- Small ornamental plate on the inner face of a garden bell's ring, one at each side at mid-height. It carries no load.
- The ring is 519.9 mm across inside. Its inner face is flat for 26.4 mm of its width, then rounds away.
- The plate is welded to that flat, along its edges.
- A bell swings inside the ring and can touch it 49 mm below mid-height. The plate must stay within 35 mm of mid-height and be no thicker than 6 mm.
- Outdoors under brown paint, at hand height.
- 48 a year, two for each stand.

Nothing loads this plate, so looks, welding and safe edges decide it. I laser-cut it from 3.04 mm mild steel sheet and roll it to the ring's inner radius of 260 mm, so that it lies close along its whole length and leaves no gap to hold water.

It is 19 mm wide. That leaves 3.7 mm of flat on each side for a small fillet weld, before the ring's face rounds away. Along the curve it is 50 mm long, so it ends 25 mm above and below mid-height, clear of the place where the bell can touch.

The corners have a 9 mm radius, which makes the ends almost half round. No sharp corner meets a hand, and paint holds better there. The laser leaves the edges of the exposed face square, which at hand height could cut a finger and would thin the paint. So I round them to a 0.5 mm radius all round before the plate is welded on. That leaves 2.5 mm of the plate's thickness for the weld to hold.

CAD program (FreeCAD, mm):

```python
"""Side lug. Rolled to the inside of the ring, whose centre is at z = ring_in_r.

Drawn at the ring's lowest point, with one end at x = 0; on the stand it is turned up to the side, with its middle at mid-height.
"""

from math import degrees
import FreeCAD as App
import Part
from FreeCAD import Vector

ring_d = 558
ring_t = 19.05
lug_length, lug_w, lug_t, lug_r = 50, 19, 3.04, 9
lug_edge = 0.5  # radius all round the exposed face, for hands and paint
ring_in_r = ring_d / 2 - ring_t
lug_angle = degrees(lug_length / ring_in_r)

section = Part.Face(Part.makePolygon([
    Vector(0, -lug_w / 2, 0),
    Vector(0, lug_w / 2, 0),
    Vector(0, lug_w / 2, lug_t),
    Vector(0, -lug_w / 2, lug_t),
    Vector(0, -lug_w / 2, 0),
]))
lug = section.revolve(Vector(0, 0, ring_in_r), Vector(0, -1, 0), lug_angle)

corners = [e for e in lug.Edges if abs(e.Length - lug_t) < 0.01]
lug = lug.makeFillet(lug_r, corners)

exposed = sorted(lug.Faces, key=lambda f: f.Area)[-2]  # the exposed face, slightly smaller than the one on the ring
lug = lug.makeFillet(lug_edge, exposed.Edges)

result = lug
Part.show(result)
```
